A diffusion pump is filled with silicone oil through one screwed plug and drained through another, and each plug needs a threaded seat on the pump's sight housing. The seat goes on a horizontal mild steel neck, 114 mm outside with a 14 mm wall, over a 25 mm radial hole. The hole's centre is 33 mm from the pump's shell on one side and 32 mm from a flange on the other. The plug has an M20 x 1.5 shank 24 mm long, a hexagon head 32 mm across flats, and a 20.2 x 3.53 mm O-ring on a plain neck under the head. The joint must hold high vacuum against hot oil, and the plug is undone at every oil change. Each pump takes two, which makes 120 a year.

What matters here is a clean seal face and a sound thread on a part that gets welded. I turn it from mild steel bar, to match the neck.

A 24.8 mm spigot, 10 mm long, centres the boss in its 25 mm hole and stops short of the neck's bore. Above it the body is 36 mm across and 16 mm high. That keeps the seal recess 13 mm away from the shoulder where the weld is laid.

The recess is 29.6 mm across and 2.7 mm deep, so the O-ring is squeezed by 0.83 / 3.53 = 24%. A 3.2 mm rim remains round it. The plug's 32 mm head lands on this rim, metal to metal, so hard tightening can't crush the ring further.

The M20 x 1.5 thread runs right through. It leaves only 2.4 mm of wall in the spigot, which welding can distort, so it is tapped after welding.

The part in CadQuery (millimetres):

```python
"""Plug boss."""

import cadquery as cq

BOSS_D = 24.8
GROOVE_W = 4.8
GROOVE_H = 2.7
PLUG_BOSS_D = 36
PLUG_BOSS_H = 16
SPIGOT_L = 10
PLUG_THREAD = 20


def turned(*profile):
    return cq.Workplane("XZ").polyline(profile).close().revolve(360, (0, 0, 0), (0, 1, 0))


PLUG_BOSS_OUT = [(BOSS_D / 2, -SPIGOT_L), (BOSS_D / 2, 0), (PLUG_BOSS_D / 2, 0), (PLUG_BOSS_D / 2, PLUG_BOSS_H)]
PLUG_BOSS_IN = [(PLUG_THREAD / 2 + GROOVE_W, PLUG_BOSS_H), (PLUG_THREAD / 2 + GROOVE_W, PLUG_BOSS_H - GROOVE_H)]

result = turned(*PLUG_BOSS_OUT, *PLUG_BOSS_IN, (PLUG_THREAD / 2, PLUG_BOSS_H - GROOVE_H), (PLUG_THREAD / 2, -SPIGOT_L))
```
